A thin upright post carries the motor of a toy car and would bend lengthwise in a crash. This piece braces it. Datum: the deck's top face, at the middle of the post.

- Post: 2.5 thick, standing across the car. A slot 2.45 wide runs up its middle from below and ends at 7.5.
- Deck: 2.5 thick, with a lengthwise slot 13.8 x 2.45 centred on the datum.
- The motor pushes the post forward with 16 N at a height of 38.
- Fan blades turn 24 behind the datum and come down to 10.5 above the deck.
- Motor terminals hang to 27 above the deck, just ahead of the post.
- This piece goes in first and the post comes down over it; hand pressure only, no glue.
- 50,000 a year, for dry indoor use.

The post is weak only along the car, so a single flat piece at right angles to it is enough. It is laser cut from 2.5 mm plywood, which fits both 2.45 slots with a light press.

It is 15 tall, well below the terminals. The post's free length up to the motor drops from 38 to 23, and the bending in it with that. The base is 28 long, so its rear end stays 10 ahead of the blades. The top narrows to 19.

A slot from the top down to 7.5 takes the post in a half lap, and the 14 mm tab below presses into the deck.

The base also sets how hard a crash pulls at the joint. The post tips about the gusset's foot, 14 from the middle, so the tabs see 16 x 38/14 = 43 N upward. Only friction holds them, and that has to be tried.

The part in build123d (millimetres):

```python
"""Gusset, drawn lying flat: x runs along the car, y points up from the deck's top face, and the datum is at (0, 0, PLY / 2)."""

from build123d import *

STANDING = (Align.CENTER, Align.MIN)
PLY = 2.5
FACE_GRIP = 0.05
SLOT = PLY - FACE_GRIP
TAB_LEAD = 0.4  # lead-in on the corners of tabs, so that they enter their tight slots
GUSSET_BASE, GUSSET_TOP, GUSSET_H, GUSSET_TAB = 28, 19, 15, 14
LAP_Z = GUSSET_H / 2


def both_flanks(points):
    """A closed outline from one flank and its mirror image about x."""
    return [(x, -y) for x, y in points] + points[::-1]


def tab(width, depth=PLY, lead=TAB_LEAD):
    """A tab that hangs from y = 0; its ends taper over the length lead."""
    with BuildSketch(mode=Mode.PRIVATE) as outline:
        Polygon(*both_flanks([(0, width / 2), (depth - lead, width / 2), (depth, width / 2 - TAB_LEAD)]), align=None, rotation=-90)
    return outline.sketch


with BuildPart() as gusset:
    with BuildSketch():
        Polygon((-GUSSET_BASE / 2, 0), (GUSSET_BASE / 2, 0), (GUSSET_TOP / 2, GUSSET_H), (-GUSSET_TOP / 2, GUSSET_H), align=None)
        add(tab(GUSSET_TAB))
        with Locations((0, LAP_Z)):  # half lap for the post
            Rectangle(SLOT, GUSSET_H, align=STANDING, mode=Mode.SUBTRACT)
    extrude(amount=PLY)

result = gusset.part
```
